First gear of a servo's train, fixed on the motor's 1.0 mm plain shaft. Heights are from the motor's front face.

The shaft stands out 3.5 mm. The pinion drives a brass wheel of 18 teeth, module 0.3, profile shift −0.15, at 3.98 mm centres. The ratio is 2.25. The wheel's face lies from 2.2 to 3.1. The motor is fitted with the pinion already on it, through a hole 3.52 mm across.

Stall torque is 5.1 mN·m and free speed 25,000 rpm, with frequent reversals. It runs in grease. 30,000 a year.

A ratio of 2.25 against 18 teeth means 8 teeth. At that count a standard tooth would be badly undercut, so the profile is shifted by +0.45. This thickens the root and suits the 3.98 centres. The tip diameter is 3.22, which passes the 3.52 hole.

The tooth force is only 5.1 / 1.2 = 4.3 N, so free-cutting brass is enough. The pinion is turned from rod and hobbed.

The bore is 0.985 for a press fit on the 1.0 shaft, and 0.47 of metal remains between bore and tooth root. A small countersink at one end starts it on the shaft. The width of 1.4 covers the wheel's 0.9 face with some allowance for the pressed position.

The part in build123d (millimetres):

```python
"""Motor pinion, drawn upside down: z = 0 is its outer end, 3.4 from the motor's face when pressed on; the countersunk end faces the motor."""

import math
from collections import namedtuple
from build123d import *

Gear = namedtuple("Gear", "module teeth shift tip backlash", defaults=[0.015])
PRESSURE_ANGLE = 20
SMALL_PINION = Gear(0.3, 8, 0.45, 3.22, 0.01)
LEAD_IN = 0.1
MOTOR_PINION_W = 1.4
MOTOR_PINION_BORE = 0.985


def polar(radius, degrees):
    return radius * math.cos(math.radians(degrees)), radius * math.sin(math.radians(degrees))


def root_radius(gear):
    return gear.module * (gear.teeth / 2 - 1.25 + gear.shift)


def base_radius(gear):
    return gear.module * gear.teeth / 2 * math.cos(math.radians(PRESSURE_ANGLE))


def half_tooth(gear, radius):
    """Half the angle that an involute tooth fills at this radius, in degrees."""
    pitch, here = math.radians(PRESSURE_ANGLE), math.acos(min(1, base_radius(gear) / radius))
    thickness = gear.module * (math.pi / 2 + 2 * gear.shift * math.tan(pitch)) - gear.backlash
    return math.degrees(thickness / (gear.module * gear.teeth) + math.tan(pitch) - pitch - math.tan(here) + here)


def teeth(gear):
    """A spur gear's outline, with a tooth on +x."""
    root, tip, step = root_radius(gear), gear.tip / 2, 360 / gear.teeth
    foot = max(root, base_radius(gear))
    at_foot, at_tip = half_tooth(gear, foot), half_tooth(gear, tip)
    with BuildLine() as tooth:
        for side in (-1, 1):
            ThreePointArc(*[polar(r, side * half_tooth(gear, r)) for r in (foot, (foot + tip) / 2, tip)])
            if foot > root:
                Line(polar(root, side * at_foot), polar(foot, side * at_foot))
        ThreePointArc(*[polar(tip, a) for a in (-at_tip, 0, at_tip)])
        ThreePointArc(*[polar(root, a) for a in (at_foot, step / 2, step - at_foot)])
    with BuildSketch() as outline:
        make_face([edge.rotate(Axis.Z, k * step) for k in range(gear.teeth) for edge in tooth.edges()])
    return outline.sketch


with BuildPart() as pinion:
    extrude(teeth(SMALL_PINION), MOTOR_PINION_W)
    with Locations((0, 0, MOTOR_PINION_W)):
        CounterSinkHole(MOTOR_PINION_BORE / 2, MOTOR_PINION_BORE / 2 + LEAD_IN, counter_sink_angle=90)

result = pinion.part
```
